The part links a 12 mm air piston to the coupling at the front of a slide. Two work side by side in each unit, so 12,000 are made a year.

- Piston: has an M4 thread, 8.1 mm deep, and seats on a shoulder.
- Coupling: has an M3 stud, 6 mm long, and seats on the front end, 72 mm ahead of the piston's face.
- In between it slides through a reamed 6 mm bearing bore and a 6 mm lip seal. Both are slipped on over the front end.
- A rubber ring with a 5.7 mm hole must stay tight against the piston.
- Loads: 79 N of push at full air pressure, and about 221 N of pull when the slide is braked at the end of its stroke.
- Stroke 50 mm, up to 500 mm/s, in damp compressed air.

Damp air and a running seal call for a smooth surface that doesn't rust, so the rod is stainless steel 303, which also turns well. Both ends are turned, and the shank is then ground centreless.

The shank is 5.96 mm, 0.04 mm smaller than its bearing, and 72 mm long between the seats. The rubber ring grips it by stretching 0.26 mm.

The rear end is an M4 stud, 7 mm long. A relief of 3 mm diameter lets the thread run out, so the piston seats squarely on the shoulder. This is the weakest section of the stud: 221 / 7.07 = 31 MPa, which is little for this steel.

The front end has an M3 thread 6.8 mm deep, so the 6 mm stud cannot bottom before its flange seats. A slim cone, 1 mm long and 0.3 mm deep, spreads the seal's lip as it slides on.

The model, in FreeCAD:

```python
"""Rod. Origin: the shoulder that the piston seats on."""

import math
import FreeCAD as App
import Part
from FreeCAD import Vector

LEAD_IN, BREAK = 0.3, 0.2  # chamfers at mouths and ends, the usual and the small one
DRILL_POINT = 140
PITCH = {2: 0.4, 2.5: 0.45, 3: 0.5, 4: 0.7, 5: 0.8}  # ISO metric coarse threads
ROD_D = 6
ROD_PLAY = 0.04
ROD_L = 72
ROD_LEAD = 1
STUD_L, STUD_RELIEF_D, STUD_RELIEF, ROD_THREAD = 7, 3, 1.5, 6.8  # M4 stud behind, M3 hole in front


def tap_drill(size):
    return round(size - PITCH[size], 2)


def drill_depth(size, thread):
    """The tap drill goes 1.5 pitches deeper than the thread."""
    return math.ceil((thread + 1.5 * PITCH[size]) * 10 + 0.1) / 10


def point_length(d):
    return d / 2 / math.tan(math.radians(DRILL_POINT / 2))


def tapped(size, thread, mouth=BREAK):
    """A blind tapped hole."""
    d, depth = tap_drill(size), drill_depth(size, thread)
    return revolved([(0, -depth - point_length(d)), (d / 2, -depth), (d / 2, -thread), (size / 2, -thread),
                     (size / 2, -mouth), (size / 2 + mouth, 0), (0, 0)])


def revolved(points):
    """A round piece from its (radius, z) outline."""
    corners = [Vector(x, 0, z) for x, z in points]
    outline = Part.Face(Part.makePolygon(corners + corners[:1]))
    return outline.revolve(Vector(0, 0, 0), Vector(0, 0, 1), 360)


r, c = (ROD_D - ROD_PLAY) / 2, LEAD_IN
rod = revolved([(0, -STUD_L), (1.5, -STUD_L), (2, 0.5 - STUD_L), (2, -STUD_RELIEF), (STUD_RELIEF_D / 2, -STUD_RELIEF), (STUD_RELIEF_D / 2, 0),
                (r - c, 0), (r, c), (r, ROD_L - ROD_LEAD), (r - c, ROD_L), (0, ROD_L)])
rod = rod.cut(tapped(3, ROD_THREAD).translated(Vector(0, 0, ROD_L)))

result = rod
Part.show(result)
```
